Seal the joint between a motor's cast housing and the plastic lid over its power wiring. Measure y rearward from the lid's front edge and x from its centre line. The lid's footprint is 30.8 x 22.2 mm with 1 mm corners. Four cast studs, 4.2 mm across, hold it 0.8 mm off the housing; they stand at x = ±12.5, y = 6.7 and 17.8.

Wires go down through a window in the housing, 12.4 x 4 mm with 1.6 mm corners, centred at y = 15.5. An earth boss, 6.3 mm across, rises at x = -6.3, y = 10.5. The housing meets the next casting in a seam at y = 20.2, and a rib in the lid presses between window and seam.

The joint must be IP65, with oil mist and up to 85 °C. We'll order 100,000 a year.

The gap is fixed at 0.8 mm by the studs, so the free thickness alone sets the squeeze. A 1 mm sheet gives 20%. NBR stands the oil, and a flat outline like this is cut from sheet. The die is machined from solid: a steel-rule die's blades are about 0.7 mm thick themselves, too coarse for the narrow strips outside the studs.

The outline stays 0.1 mm inside the lid's edge all round. The stud holes are 4.2 mm, the studs' own size, and hold the gasket in place while the wiring is done.

The earth boss nearly touches the window, and separate holes would leave a ragged sliver between them. I join the two into one opening. Behind the window, between the studs, the sheet is unbroken and runs on across the seam, so the lid's rib has full rubber under it there.

The strip outside each stud is only 0.7 mm wide. The sheet has to be handled flat until the lid is on.

The model, in OpenSCAD:

```openscad
// Outlet gasket. Drawn at its free thickness. Here y = 0 lies 28.8 mm in front of the lid's front edge.

$fn = 96;

// the housing's window for the wires
WINDOW_W = 12.4;
WINDOW_L = 4;
WINDOW_R = 1.6;
EARTH_X = 6.3;
EARTH_Z = 39.3;
EARTH_FOOT_D = 6.3;
PLAY = 0.1;
SHEET = 0.35;
SHEETS = 50;
STACK_Z = 17.4;
STACK_L = SHEET * SHEETS;
STACK_END_Z = STACK_Z + STACK_L;
INSULATOR_H = 6.7;
LINK_T = 1.2;
LINK_Z = STACK_END_Z + INSULATOR_H;
HEADER_H = 3;
WINDOW_Z = LINK_Z + LINK_T + HEADER_H / 2;
BOX_W = 30.8;
BOX_FRONT_Z = 28.8;
BOX_REAR_Z = 51;
BOX_R = 1;
BOX_SCREW_X = 12.5;
BOX_SCREW_Z = [35.5, 46.6];
GASKET_T = 1;
STUD_D = 4.2;
BOX_SCREWS = [for (z = BOX_SCREW_Z, side = [1, -1]) [side * BOX_SCREW_X, z]];

module rounded_rectangle(w, l, r) {
    offset(r = r)
        square([w - 2 * r, l - 2 * r], center = true);
}

module box_plan(inset) {
    translate([0, (BOX_FRONT_Z + BOX_REAR_Z) / 2])
        rounded_rectangle(BOX_W - 2 * inset, BOX_REAR_Z - BOX_FRONT_Z - 2 * inset, BOX_R);
}

module gasket() {
    linear_extrude(GASKET_T)
        difference() {
            box_plan(PLAY);
            translate([0, WINDOW_Z])
                rounded_rectangle(WINDOW_W, WINDOW_L, WINDOW_R);
            translate([-EARTH_X, EARTH_Z]) {
                circle(d = EARTH_FOOT_D);
                square([EARTH_FOOT_D / 2, WINDOW_Z - EARTH_Z]);
            }
            for (p = BOX_SCREWS)
                translate(p)
                    circle(d = STUD_D);
        }
}

gasket();
```
